Between the last outlet module of a power strip (x = 0) and its end cap, a cover closes the front and takes up the length errors of the whole row.

- Moves 3 mm either way along the strip and never opens a gap wider than 1 mm into the channel.
- End cap: its edge is at x = 63.5 mm. Under its 2 mm face a recess 34.4 mm wide and 1.6 mm deep runs on to x = 70.5 mm.
- A coil spring, 8 mm outside, pushes the cover towards x = 0 with up to 30 N. Its axis is central, 7.95 mm behind the face. It bears on the cap at x = 74.5 mm and is 23.5 mm long at mid-travel.
- Track: lips 37.4 mm apart and 1.8 mm thick; a groove 41.8 mm wide, 1.8 to 3.8 mm deep; rails 35.4 mm apart inside and 37.8 mm outside, with pockets beyond them down to 5.2 mm. The cover must hold the track's walls together.
- Flame-retardant; 20,000 a year.

The moving joint has to stay covered, so part of the panel must pass under the cap. I sink a field 34 mm wide to 2.2 mm below the face, just under the cap's 2 mm plate, and let it run on to x = 67 mm. It overlaps the cap by 3.5 mm at mid-travel and still by 0.5 mm at the far end. The raised rim stops at 60.5 mm, which leaves the 3 mm to move. Beyond it only a slit of 0.7 mm is open at each side, between the field's edge and the rail. Because the field covers nearly the whole panel, it looks the same wherever it stands.

The spring sits in a pocket under the field, 8.7 mm square at the mouth and 16 mm deep. Its bottom is at x = 51 mm, which gives the 23.5 mm length. Draft narrows it to about 8.4 mm, still free of the 8 mm coil.

Tongues 1.6 mm thick run in the groove, and beads under them hook behind the rails. It is moulded in PC-ABS V0, with one slide for the pocket.

The part in CadQuery (millimetres):

```python
"""Blank panel. Its left end lies at x = 0."""

import cadquery as cq

RAIL_IN = 17.7
WALL, DRAFT, ROOT_R = 1.5, 0.6, 0.5
PLATE_W, SEAM = 36.8, 0.5
PLATE_T = 2
TONGUE_IN, TONGUE_OUT, TONGUE_T = 15.8, 20.6, 1.6
BEAD_W, BEAD_H = 1.4, 1.2  # behind the rails: each module ties the housing's walls together
LEAD_IN = 0.8  # at the ends of tongues and beads
BETWEEN_RAILS = 2 * RAIL_IN - 0.6
BRACE_T = 1.2
FIELD_X, FIELD_W = 3, 34  # sunk field of the blank
FIELD_DEEP = 2.2
BLANK_L = 63.5
TAKE_UP, LAP = 3, 3.5  # travel each way; overlap as drawn
POCKET_L = 16
POCKET_W = 8.7
DECK = PLATE_T + TONGUE_T  # depth of the underside of the tongues and of the field's floor


def outline(x, y, radius):
    """A rounded rectangle."""
    return cq.Sketch().rect(x, y).vertices().fillet(radius)


def tongue_ramps(length):
    """What is taken off under the ends of a tongue, where it meets the rails."""
    return (
        cq.Workplane("XZ", origin=(0, TONGUE_OUT, 0))
        .pushPoints([(-length / 2, -DECK), (length / 2, -DECK)])
        .polygon(4, 2 * LEAD_IN)
        .extrude(TONGUE_OUT - BETWEEN_RAILS / 2)
    )


def make_tongues(length):
    """The two edges of a module that run in the housing."""
    tongue = (
        cq.Workplane(origin=(0, TONGUE_IN, -DECK))
        .box(length, TONGUE_OUT - TONGUE_IN, TONGUE_T, centered=(True, False, False))
        .edges("|Z and >Y")
        .chamfer(LEAD_IN)
        .cut(tongue_ramps(length))
    )
    bead = (
        cq.Workplane(origin=(0, TONGUE_OUT - BEAD_W, -DECK - BEAD_H))
        .box(length - 2 * LEAD_IN, BEAD_W, BEAD_H, centered=(True, False, False))
        .edges("|Z and <Y")
        .chamfer(LEAD_IN)
    )
    tongue = tongue.union(bead)
    return tongue, tongue.mirror("XZ")


def make_plate(length):
    """The face of a module."""
    plate = (
        cq.Workplane(origin=(0, 0, -PLATE_T))
        .box(length, PLATE_W, PLATE_T, centered=(True, True, False))
        .faces(">Z")
        .edges()
        .chamfer(SEAM)
    )
    for tongue in make_tongues(length):
        plate = plate.union(tongue)
    # roots of the tongues, on both sides
    return (
        plate.edges("|X")
        .filter(lambda e: abs(e.Center().z + PLATE_T) < 0.01 and abs(e.Center().y) < PLATE_W / 2 + 0.01)
        .fillet(SEAM / 2)
    )


rim, end = BLANK_L - TAKE_UP, BLANK_L + LAP

floor = cq.Workplane(origin=(FIELD_X - WALL, 0, -DECK)).box(
    end - FIELD_X + WALL, FIELD_W, TONGUE_T, centered=(False, True, False)
)
field = cq.Workplane(origin=(FIELD_X, 0, -FIELD_DEEP)).box(
    end - FIELD_X, FIELD_W, FIELD_DEEP, centered=(False, True, False)
)
pocket_walls = (
    cq.Workplane(origin=(end - (POCKET_L + WALL) / 2, 0, -DECK))
    .placeSketch(outline(POCKET_L + WALL, POCKET_W + 2 * BRACE_T, ROOT_R))
    .extrude(-POCKET_W - WALL, taper=DRAFT)
)
pocket = (
    cq.Workplane("YZ", origin=(end, 0, -DECK - POCKET_W / 2))
    .placeSketch(outline(POCKET_W, POCKET_W, ROOT_R))
    .extrude(-POCKET_L, taper=DRAFT)
)

result = (
    make_plate(rim)
    .translate((rim / 2, 0, 0))
    .union(floor)
    .cut(field)
    .union(pocket_walls)
    .cut(pocket)
)
```
